- One layer of the inner part of a servo motor's stator core: it leads flux from the rotor through twelve coils.
- Rotor: ten poles, 32.3 mm across, up to 3000 rpm, so 250 Hz in the core. The core's finished bore is 33 mm.
- The coils arrive ready wound on bobbins with a window 4.0 mm wide and slide on from outside, toward the axis.
- Around it comes a yoke ring with twelve seats, each 3.9 mm wide, their floors 25.8 mm from the axis. The joint must have no air gap.
- The 50 mm stack is handled as one piece before resin is moulded round it.
- 2,000,000 a year.

Flux that reverses at 250 Hz calls for thin insulated sheets, and two million a year for a progressive die. The strip is M400-50A, 0.5 mm thick.

The coils come from outside, so the teeth are straight, 3.9 mm wide, and widen only at the bore. There they stay joined by bridges, which keeps all twelve in place and the bore in one piece. A bridge also short-circuits flux, so in the finished core it is only 0.25 mm thick over 3 degrees. Two bridges offer 0.5 mm against a tooth's 3.9 mm and saturate early.

The sheet isn't punched with the core's finished bore: its bridges would be half as thick as the strip, too thin to punch reliably, and nothing would be left in the bore to finish. The sheet's bore is therefore 32.7 mm, which makes the bridges 0.4 mm thick. The core is then ground to 33 mm after moulding, when resin backs the bridges, and they end at 0.25 mm.

The teeth end 25.81 mm from the axis, 0.01 mm beyond the floors of the yoke's seats. The yoke therefore presses on them and leaves no gap.

Three pegs of 1.2 mm, pushed up 0.25 mm on teeth 120 degrees apart, fit 1.18 mm recesses in the next sheet and hold the stack together without glue.

CAD program (FreeCAD, mm):

```python
"""Star sheet. The bridges between the teeth are thin, so that they saturate and take little flux."""

import math
import FreeCAD as App
import Part
from FreeCAD import Vector

SHEET_T = 0.5
PEG_D, PEG_H, PEG_GRIP, PEGS = 1.2, 0.25, 0.02, 3
TEETH = 12
BORE_D = 33  # of the finished core
BORE_STOCK = 0.15  # on the radius, ground off after moulding
BRIDGE = 0.25  # as ground; punched, it is thicker by the stock
BRIDGE_ANGLE = 3
TOOTH_W = 3.9
TOOTH_ROOT = 17.7
YOKE_FLAT = 25.4
TOOTH_SEAT = 0.4
TOOTH_GRIP = 0.01
STAR_PEG_R = 21.5
HALF_PITCH = 180 / TEETH


def polar(r, angle):
    return r * math.cos(math.radians(angle)), r * math.sin(math.radians(angle))


def lamination(outline, peg_r):
    """One sheet with the half-sheared pegs that interlock the stack. The strip is bought annealed and with its C5 insulating coat."""
    sheet = outline.extrude(Vector(0, 0, SHEET_T))
    centres = round_the_axis([(peg_r, 0)], PEGS)
    recesses = [Part.makeCylinder((PEG_D - PEG_GRIP) / 2, PEG_H, p) for p in centres]
    pegs = [Part.makeCylinder(PEG_D / 2, PEG_H, p + Vector(0, 0, SHEET_T)) for p in centres]
    return sheet.cut(recesses).fuse(pegs).removeSplitter()


def round_the_axis(points, count):
    return [App.Rotation(Vector(0, 0, 1), 360 * k / count).multVec(Vector(*p)) for k in range(count) for p in points]


def star_corners():
    side = [(YOKE_FLAT + TOOTH_SEAT + TOOTH_GRIP, TOOTH_W / 2), (TOOTH_ROOT, TOOTH_W / 2), polar(BORE_D / 2 + BRIDGE, HALF_PITCH - BRIDGE_ANGLE / 2)]
    return round_the_axis([(x, -y) for x, y in side[::-1]] + side, TEETH)


corners = star_corners()
bore = Part.Face(Part.Wire(Part.makeCircle(BORE_D / 2 - BORE_STOCK)))
star = Part.Face(Part.makePolygon(corners + corners[:1])).cut(bore).Faces[0]

result = lamination(star, STAR_PEG_R)
Part.show(result)
```
